- In weightlessness, four of these lead propellant along a tank's wall to its outlet, and keep some there for the engines' start.
- Datum: the tank's middle, on its upright axis. Inside, the wall has a radius of 257 mm over a straight length of 350 mm, with a hemisphere at each end.
- Outlet: a flat flange of 70 mm radius, 419 mm below the datum. On it stands a screen, 56 mm across and 5 mm high, which must not be touched.
- A damping ring, 50 mm wide and 1 mm thick, lies at the datum's height. It is slotted to suit.
- Upper fitting: nothing may stand higher than 419 mm above the datum.
- The tank is titanium grade 2 and is welded shut afterwards.
- 32 a year.

Without weight, liquid creeps along a narrow corner. A thin sheet that stands square to the wall makes such a corner all the way down, so the vane's outer edge follows the tank's shape, 0.1 mm clear of it.

For most of its height a strip 25 mm wide is enough, and it leaves half of the damping ring uncut. It ends 380 mm above the middle. In the lowest 79 mm the vane widens into a foot that reaches to 4 mm from the axis. Four such feet stand close together over the outlet and hold liquid between them.

The foot rests on the outlet's flange. A notch passes the screen with 1 mm at its side and 0.5 mm above it.

It is 1 mm titanium grade 2, as it is welded to a tank of the same metal. The laser cuts this outline in one pass, where bent strips would need joints.

The part in OpenSCAD (millimetres):

```openscad
// Tank vane. In weightlessness the liquid creeps down the corner between vane and wall; the wide feet hold it over the outlet's screen.
// Drawn flat: x runs outward from the tank's axis, y upward from its middle, and z through the sheet.

$fn = 360;

TANK_R = 260;
TANK_WALL = 3;
TANK_SHELL = 350;
TANK_POLE = 259;
POLE_THICK = 12;
SCREEN = [56, 5];
VANE = 1;
VANE_WIDE = 25;
VANE_TOP = 380;
SPONGE_TOP = -340;

VANE_R = TANK_R - TANK_WALL - 0.1;
TANK_SUMP = TANK_WALL + POLE_THICK - TANK_POLE - TANK_SHELL / 2;

step = SCREEN[0] / 2 + 1;
over = TANK_SUMP + SCREEN[1] + 0.5;

// The tank's upright section: a straight shell between two round ends.
module slot(r) {
    hull()
        for (y = [-1, 1] * TANK_SHELL / 2)
            translate([0, y]) circle(r);
}

module room() {
    difference() {
        slot(VANE_R - VANE_WIDE);
        translate([-TANK_R, TANK_SUMP])
            square([2 * TANK_R, SPONGE_TOP - TANK_SUMP]);
    }
}

module vane() {
    linear_extrude(VANE)
        difference() {
            intersection() {
                slot(VANE_R);
                polygon([
                    [4, over], [step, over], [step, TANK_SUMP],
                    [TANK_R, TANK_SUMP], [TANK_R, VANE_TOP], [4, VANE_TOP]
                ]);
            }
            room();
        }
}

vane();
```
